This shaft carries the track sprocket and is turned by a hydraulic motor. All distances are from the motor's mounting face, outward.

- Motor shaft: 32 mm, ending at 68, with a 10 mm key from 19.5 to 64.5.
- Two taper roller bearings 50 x 80 x 20, back to back, at 25 to 45 and 70 to 90. A self-locking KM10 nut, 11 thick, sets them from the motor side.
- Seal collar: bore 60, pressed on at 113 to 125, to be watertight on the shaft.
- Sprocket: bore 60, from 137 to 157, with six 11 mm holes on a 90 circle. Its windows start 59 from the axis.
- A 47 x 7 end cap closes the outer end.

Torque is 190 N m, 400 at peak; belt pull is 7 kN at the sprocket. Gear oil inside, silty water outside. 80 a year.

Silty water reaches the collar's seat and the sprocket end, while the key needs hard flanks: 400 N m at 16 mm radius is 25 kN on about 115 mm², or 216 MPa. Quenched and tempered 420 stainless answers both.

The shaft is turned in one piece, 145 mm long, and ground on its seats. An M50 x 1.5 thread leads to the 50 mm journal. A 60 mm land carries the collar, with a groove for a 2 mm O-ring under it.

A flange 116 across and 12 thick gives the collar a stop and takes six M10 threads. It stays 1 mm inside the sprocket's windows.

The bore is 32 only over the keyed 58 mm, then opens to 41, which lets the broach run out. At the outer bearing 7 kN x 67 mm bends what is left at about 70 MPa, with 30 MPa of shear from the peak torque. The corner at that bearing's shoulder, at 90, has a radius of 0.8 mm, which clears the bearing's own 1 mm. A sharp one would notch the shaft where it bends hard, and no grinding wheel can leave it.

CAD program (CadQuery, mm):

```python
"""Drive shaft. z runs outward from its motor end, which lies 12 mm from the motor's face."""

import cadquery as cq

TRACK_X = 355
SPROCKET_T = 20
HUB_BOLTS = (90, 6)  # circle, count
MOTOR_FACE_X = 208
MOTOR_SHAFT_D = 32
KEY = (10, 3.3, 45)  # DIN 6885: width, depth in the hub, length
DRIVE_BEARING = (50, 80, 20)  # 32010
SHAFT_LAND = 60
DRIVE_CORD, DRIVE_GROOVE, SHAFT_GROOVE_AT = 2, 2.7, 105  # O-ring under the collar: cord, width of its groove, and the groove's start from the shaft's motor end
CUP_SEATS = (45, 70)  # shoulders, from the motor's face
SHAFT_START = 12  # from the motor's face
SHAFT_FLANGE = (116, 12)
SHAFT_CAP = (47, 7)
SHAFT_KEYED = 58
SHAFT_FACE = TRACK_X - SPROCKET_T / 2 - MOTOR_FACE_X - SHAFT_START
SHAFT_SHOULDER = CUP_SEATS[1] + DRIVE_BEARING[2] - SHAFT_START
SHAFT_THREAD_L = CUP_SEATS[0] - DRIVE_BEARING[2] - SHAFT_START
SHAFT_L = SHAFT_FACE + SPROCKET_T

journal, land, flange, bore, cap = DRIVE_BEARING[0] / 2, SHAFT_LAND / 2, SHAFT_FLANGE[0] / 2, MOTOR_SHAFT_D / 2 + 0.01, SHAFT_CAP[0] / 2
back, relief, keyed = SHAFT_FACE - SHAFT_FLANGE[1], SHAFT_THREAD_L + 1, SHAFT_KEYED
groove = land - 0.8 * DRIVE_CORD

shaft = (
    cq.Workplane("XZ")
    .moveTo(bore + 1, 0)
    # M50 x 1.5, 50 m5; the radius clears the bearing's 1
    .lineTo(journal - 1.2, 0)
    .lineTo(journal, 1.2)
    .lineTo(journal, relief)
    .lineTo(journal - 1.2, relief)
    .lineTo(journal - 1.2, relief + 3)
    .lineTo(journal + 0.01, relief + 3)
    .lineTo(journal + 0.01, SHAFT_SHOULDER - 0.8)
    .tangentArcPoint((0.8, 0.8))
    .lineTo(land - 1, SHAFT_SHOULDER)
    .lineTo(land, SHAFT_SHOULDER + 2.5)
    .lineTo(land, SHAFT_GROOVE_AT)
    .lineTo(groove, SHAFT_GROOVE_AT)
    .lineTo(groove, SHAFT_GROOVE_AT + DRIVE_GROOVE)
    .lineTo(land, SHAFT_GROOVE_AT + DRIVE_GROOVE)
    .lineTo(land, back - 1.5)
    .tangentArcPoint((1.5, 1.5))
    .lineTo(flange, back)
    .lineTo(flange, SHAFT_FACE)
    .lineTo(land - 0.02 + 1, SHAFT_FACE)
    .tangentArcPoint((-1, 1))
    .lineTo(land - 0.02, SHAFT_L - 1)
    .lineTo(land - 1, SHAFT_L)
    .lineTo(cap + 0.5, SHAFT_L)
    .lineTo(cap, SHAFT_L - 1)
    .lineTo(cap, SHAFT_L - SHAFT_CAP[1] - 1)
    .lineTo(bore + 4.5, SHAFT_L - SHAFT_CAP[1] - 1)
    .lineTo(bore + 4.5, keyed)
    .lineTo(bore, keyed)
    .lineTo(bore, 1)
    .close()
    .revolve(360, (0, 0, 0), (0, 1, 0))
)

keyway = cq.Workplane("XY").box(MOTOR_SHAFT_D / 2 + KEY[1], KEY[0], keyed, centered=(False, True, False))
bolt_holes = (
    cq.Workplane("XY", origin=(0, 0, back))
    .polarArray(HUB_BOLTS[0] / 2, 0, 360, HUB_BOLTS[1])
    .circle(5)  # M10
    .extrude(SHAFT_FLANGE[1])
)

result = shaft.cut(keyway).cut(bolt_holes)
```
